We need a piece that holds a wheel's servo under the deck of a small robot, square enough that it runs straight. Measure from the deck's underside and the middle of the servo case.

The servo lies flat against the deck. Its case is 23 long and 12 high, and its shaft end passes through your piece towards the wheel. The ears bear on the inner side; they span 32, with 2.2 mm holes at ±14, 6 below the deck. The deck has two mortises, 6.2 x 3.2 and 3 deep, at ±17. From the ears' bearing face to the wheel is 8.4, and the floor is 36 below the deck.

A held wheel gives 0.13 N m about the shaft. The wheel carries up to 1.5 N. The servo must come off for replacement. Classroom use, 600 pieces a year.

The mortises are cut for 3 mm stock, and a flat plate does the job, so it is laser-cut MDF. At 3 mm it leaves 5.4 mm to the wheel.

The opening for the case is 23.2 x 12.2 and runs out at the top edge, so the case can touch the deck. Below it a 4.8 mm strip ties the two sides together, which makes the plate 17 mm high and leaves 19 mm to the floor. The lower corners are rounded by 3 mm.

Two 2.2 mm holes match the ears for through screws. A held wheel loads each with 130 / 28 = 4.6 N. Only 1.3 mm of wood separates each hole from the opening, but that force runs up and down, along this wall.

The 6 mm tenons sit 34 mm apart. Their outer ends are 40 mm apart, so with 0.2 mm of play the wheel can toe by 0.2/40, about 0.29°. Wood glue holds them in the deck; dry, they would drop out when the robot is lifted. The servo still comes off by its screws. The plate is 44 mm long, 2 mm past each tenon.

The model, in OpenSCAD:

```openscad
// Servo bracket. Hangs from the deck, with y pointing down; the gear cap of an FS90R passes through it, and the ears bear on it.

$fn = 96;

MDF = 3;
TAB_PLAY = 0.2;  // play of a tenon in its mortise
LEAD_IN = 0.5;   // chamfer of a tenon
SERVO_L = 23;
SERVO_W = 12;
EAR_PITCH = 28;
EAR_HOLE = 2.2;
BRACKET_L = 44;
BRACKET_H = 17;
BRACKET_CORNER = 3;
BRACKET_TENON = 6;
BRACKET_TENON_PITCH = 34;
eps = 0.01;

// Places of count tenons or holes about their middle.
function row(count, pitch) = [for (k = [0 : count - 1]) (k - (count - 1) / 2) * pitch];

// Tenons up through the deck, at negative y, with their lead-in.
module tenons(width, places) {
    for (x = places)
        translate([x, 0])
            polygon([
                [-width / 2, 0],
                [-width / 2, LEAD_IN - MDF],
                [-width / 2 + LEAD_IN, -MDF],
                [width / 2 - LEAD_IN, -MDF],
                [width / 2, LEAD_IN - MDF],
                [width / 2, 0]
            ]);
}

// Plate with its two corners at high y rounded.
module plate() {
    hull() {
        translate([-BRACKET_L / 2, 0])
            square([BRACKET_L, BRACKET_H - BRACKET_CORNER]);
        for (side = [-1, 1])
            translate([side * (BRACKET_L / 2 - BRACKET_CORNER), BRACKET_H - BRACKET_CORNER])
                circle(r = BRACKET_CORNER);
    }
}

module bracket() {
    linear_extrude(height = MDF)
        difference() {
            union() {
                plate();
                tenons(BRACKET_TENON, row(2, BRACKET_TENON_PITCH));
            }
            translate([-(SERVO_L + TAB_PLAY) / 2, -eps])
                square([SERVO_L + TAB_PLAY, SERVO_W + TAB_PLAY + eps]);
            for (x = row(2, EAR_PITCH))
                translate([x, SERVO_W / 2])
                    circle(d = EAR_HOLE);
        }
}

bracket();
```
